- Needed: 48 a year, four at each of a walking robot's twelve servo joints.
- Job: hold a 3 mm acrylic plate parallel to a nylon servo disc and locate it there.
- Plate: Ø3.2 hole at each place. The part must stay with the plate when the joint is opened.
- Disc: 2.5 mm thick; the screw's hole is centred 3 mm from its rim. A screw head in its centre stands 2.4 mm high and mustn't touch the plate.
- Screw: Ø2.1, 11 mm long under its head, with a 1.5 mm point. It enters through the plate and should thread through the disc's full thickness.
- The servo's cover lies 6.5 mm below the disc's plate-side face, and the screw must stay clear of it.
- Load: 100 N from the screw and 40 N from the leg.
- Indoor, dry.

The screw sets the length. Of its 11 mm, the plate takes 3, the disc 2.5 and the point 1.5, which leaves 4 mm. At that length the centre screw's head has 1.6 mm of air, and the point stops 2.5 mm above the servo's cover.

Nylon is the soft partner, so the foot has a 5 mm rim. Its area round the 2.2 mm bore is 15.8 mm², and 140 N makes 9 MPa. The rim stays 0.5 mm inside the disc's edge. A second rim seats the plate, and the waist between them is 3.4 mm.

A 3 mm spigot is glued into the plate, which locates the part and keeps it captive. It's 2 mm long, 1 mm short of the plate's far face, so the screw head clamps the plate and not the spigot.

I turn it from 6061-T6 bar in one chucking, so both seats are cut faces, square to the bore.

The part in build123d (millimetres):

```python
"""Stand-off."""

from build123d import *

STANDOFF_L, STANDOFF_D, STANDOFF_BORE = 4, 3.4, 2.2
RIM_D, RIM_T = 5, 0.5
SPIGOT_D, SPIGOT_L, SPIGOT_LEAD = 3, 2, 0.2  # glued into the plate, which locates the stand-off and keeps it captive
ON_FLOOR = (Align.CENTER, Align.CENTER, Align.MIN)
HANGING = (Align.CENTER, Align.CENTER, Align.MAX)

with BuildPart() as standoff:
    Cylinder(STANDOFF_D / 2, STANDOFF_L, align=HANGING)
    with Locations((0, 0, 0), (0, 0, RIM_T - STANDOFF_L)):
        Cylinder(RIM_D / 2, RIM_T, align=HANGING)
    Cylinder(SPIGOT_D / 2, SPIGOT_L, align=ON_FLOOR)
    chamfer(standoff.edges().sort_by(Axis.Z)[-1], SPIGOT_LEAD)
    Hole(STANDOFF_BORE / 2)

result = standoff.part
```
